This is the backbone of a twin syringe pump; 200 a year. x runs from the midline between the pumps, y back from the cabinet's front face, z from the bench.

The part lies behind the 1.5 mm front, which has a window 139 wide from z 20 to 271. A flat cover panel closes the window, flush against your part. Per pump, at x ±40:
- a valve on the panel, axis at z 235, its 11 mm drive passing through you; its two M3 screws end in you, one 9 left of the axis and 10 below it, one 9 right and 10 above
- end plates for the lead screw, up to 46 wide, to be held at z 23 and 138, butting on your back and square to it
- a moving tongue, z 34 to 101, 9 wide in front and 11.5 at y 5.5
- two light barriers on your back, each on two M3 screws: one 27.5 right of the pump's axis, at z 111.5 and 130.5, the other 9.5 to either side of it, at z 257

The panel's two M4 studs pass through you at x ±40, z 172, and the M4 screw of its cover post at x 0, z 248. That post holds a valve cover of 1 mm sheet, 155 wide, over the front from z 215 to 282. Three M3 posts on your back, at x ±64, z 243 and at x 0, z 225, carry the valve motors.

Each pump pulls up to 135 N between valve and lower end plate. The lead screw is at y 24. Room: x −83 to 90, z 15.5 to 288.5. The pumps must come out as one unit.

The pump force should close inside this part, so one plate carries valves and end plates together. I take 4 mm 6061-T6, laser cut to 162 × 267 mm. It laps behind the front sheet by 11 mm a side, where four M3 screws hold it.

Two slots of 15 × 78 mm let the tongues through with 1.7 mm a side at their widest. At the slots 132 mm of width remain. Both pumps together bend that section with 2 × 135 × 20.5 = 5,535 N mm, or 16 MPa.

Each end plate is placed by a 3 mm dowel between two M4 screws. Their heads are countersunk, because the panel lies flat on this face. Four millimetres leave 1.7 under the countersink and give eight turns to the M3 threads for valves and sensors. Dowel holes, threads and countersinks are drilled in a jig after the laser, which would not hold the dowel fit. The valve drives pass through 13 mm holes.

The model, in OpenSCAD:

```openscad
// Pump chassis. Here x runs from the cabinet's left side, and the midline between the pumps is at x 90.

$fn = 96;
eps = 0.01;

// screw size, diameter
CLEAR = [[3, 3.4], [4, 4.5]];
FLAT_HEAD = [[3, 6.72], [4, 8.96]];
DOWEL_D = 3;
SHEET = 1.5;
PUMP_MID = 90;
PUMP_PITCH = 80;
PUMP_X = [PUMP_MID - PUMP_PITCH / 2, PUMP_MID + PUMP_PITCH / 2];
SLOT_Z = [26, 104];
HOLDER_Z = 101;
COVER_W = 155;
COVER_Z = [215, 282];
KNOB_Z = 248;
VALVE_Z = 235;
VALVE_HOLES = [[-9, -10], [9, 10]];
CHASSIS_W = 162;
CHASSIS_T = 4;
CHASSIS_Z = [17, 284];
CHASSIS_SLOT = 15;
CHASSIS_Y = SHEET + CHASSIS_T;
PLATE_T = 10;
LOWER_Z = 18;
UPPER_Z = 133;
PLATE_SCREW_X = 12;
CARRIAGE_H = 35;
TONGUE_H = 11;
CARRIAGE_Z = HOLDER_Z - TONGUE_H;
SENSOR_BEAM = 7.5;
SENSOR_HOLES = [[-3, -9.5], [-3, 9.5]];
FLAG_Z = CARRIAGE_H - 4;
INDEX_R = 11.5;
COUPLING_D = 11;

// places on the chassis, as [x, z]
MOTOR_PLATE_POSTS = [[PUMP_MID - 64, VALVE_Z + 8], [PUMP_MID + 64, VALVE_Z + 8], [PUMP_MID, VALVE_Z - 10]];
CHASSIS_SCREWS = [for (s = [-1, 1], z = [COVER_Z[0] + 6, COVER_Z[1] - 4])
    [PUMP_MID + s * (COVER_W / 2 - 4.2), z]];  // their heads locate the valve cover
PANEL_STUDS = [for (x = PUMP_X) [x, 172]];
PLATE_DOWELS = [for (x = PUMP_X, z = [LOWER_Z, UPPER_Z]) [x, z + PLATE_T / 2]];
PLATE_SCREWS = [for (p = PLATE_DOWELS, s = [-1, 1]) p + [s * PLATE_SCREW_X, 0]];
VALVE_SCREWS = [for (x = PUMP_X, p = VALVE_HOLES) [x, VALVE_Z] + p];
VALVES = [for (x = PUMP_X) [x, VALVE_Z]];
HOME_SENSOR_SCREWS = [for (x = PUMP_X, p = SENSOR_HOLES)
    [x + 24.5 - p[0], CARRIAGE_Z + FLAG_Z + p[1]]];
INDEX_SENSOR_SCREWS = [for (x = PUMP_X, p = SENSOR_HOLES)
    [x - p[1], VALVE_Z + INDEX_R + SENSOR_BEAM - p[0]]];

module rounded_rect(size, r) {
    offset(r) square([size[0] - 2 * r, size[1] - 2 * r], center = true);
}

module pierce(places, d) {
    for (p = places) translate(p) circle(d = d);
}

module profile() {
    difference() {
        translate([PUMP_MID, (CHASSIS_Z[0] + CHASSIS_Z[1]) / 2])
            rounded_rect([CHASSIS_W, CHASSIS_Z[1] - CHASSIS_Z[0]], 3);
        for (x = PUMP_X)
            translate([x, (SLOT_Z[0] + SLOT_Z[1]) / 2])
                rounded_rect([CHASSIS_SLOT, SLOT_Z[1] - SLOT_Z[0]], 2);
        pierce(VALVES, COUPLING_D + 2);
        pierce(concat(PANEL_STUDS, [[PUMP_MID, KNOB_Z]]), lookup(4, CLEAR));
        pierce(PLATE_DOWELS, DOWEL_D + 0.05);
        pierce(concat(CHASSIS_SCREWS, VALVE_SCREWS, HOME_SENSOR_SCREWS, INDEX_SENSOR_SCREWS), 3);  // M3
    }
}

// Clearance hole with a 90 degree countersink in the front face.
module countersunk_hole(size) {
    head_r = lookup(size, FLAT_HEAD) / 2 + 0.1;
    translate([0, 0, -eps])
        cylinder(d = lookup(size, CLEAR), h = CHASSIS_T + 2 * eps);
    translate([0, 0, CHASSIS_T - head_r])
        cylinder(r1 = 0, r2 = head_r + eps, h = head_r + eps);
}

module chassis() {
    translate([0, CHASSIS_Y, 0]) rotate([90, 0, 0])
        difference() {
            linear_extrude(CHASSIS_T) profile();
            for (p = PLATE_SCREWS) translate(p) countersunk_hole(4);
            for (p = MOTOR_PLATE_POSTS) translate(p) countersunk_hole(3);
        }
}

chassis();
```
